- 200 a year, two for each walking exoskeleton.
- Each holds the fabric wrap round the wearer's torso to the robot's back. They stand upright, 38 mm either side of the middle.
- Stack under the part: wrap, 4 mm thick and squeezed to 2.8; back plate, 3 mm with clearance holes; frame with M4 threads 7.5 mm deep, but for the top ones, which go right through 7 mm.
- The threads lie on one upright line: one in the middle, one 80 mm above it and one 80 below.
- The wrap is 196 mm tall. The middle thread lies 95 mm above its lower edge.
- Load: both hip motors at their peak push the torso with 238 N m, about 175 mm above the hip axis. That pulls 680 N on each part, away from the frame.
- The wearer's back lies against it through a pad, so nothing may stick out.

Fabric tears at single screws, so the pull has to be spread along a line. A bar 186 mm long grips nearly the wrap's full height and stays inside both its edges. It is 16 mm wide, with 6 mm corners.

Between screws 80 mm apart the bar bends. At 680 / 186 = 3.7 N/mm, the moment at the middle screw is about 2.9 N m. With the countersink taken out of the 16 x 4 mm section, that makes roughly 115 MPa, which 7075-T6 takes with room for the screws' own clamping.

Three countersunk M4 screws leave the face flush. Screws of 16 mm pass 9.8 mm of bar, fabric and plate and hold in 6.2 mm of thread.

The outline is flat, so it is cut by laser from 4 mm sheet and countersunk in a jig. Tumbling rounds the edges that press on the fabric, and it is anodised.

The model, in OpenSCAD:

```openscad
// Wrap clamp, drawn lying on the fabric: Y runs up the wearer's back, Z toward the wearer. Origin: at the middle screw, on the fabric's side.

$fn = 96;

CLEARANCE = 4.5;
VEST_BAR = [16, 186, 4];
VEST_BAR_SCREWS = [-80, 0, 80];
m = 4;
corner = 6;
eps = 0.01;


module rect(width, length, r) {
    offset(r = r)
        square([width - 2 * r, length - 2 * r], center = true);
}


// A countersunk hole down from the origin
module countersunk(m, clearance, depth) {
    sink = 1.12 * m - clearance / 2;
    rotate_extrude()
        polygon([
            [0, -depth - eps],
            [clearance / 2, -depth - eps],
            [clearance / 2, -sink],
            [1.12 * m + eps, eps],
            [0, eps]
        ]);
}


module blank_wrap_clamp() {
    linear_extrude(VEST_BAR[2])
        rect(VEST_BAR[0], VEST_BAR[1], corner);
}


difference() {
    blank_wrap_clamp();
    for (y = VEST_BAR_SCREWS)
        translate([0, y, VEST_BAR[2]])
            countersunk(m, CLEARANCE, VEST_BAR[2]);
}
```
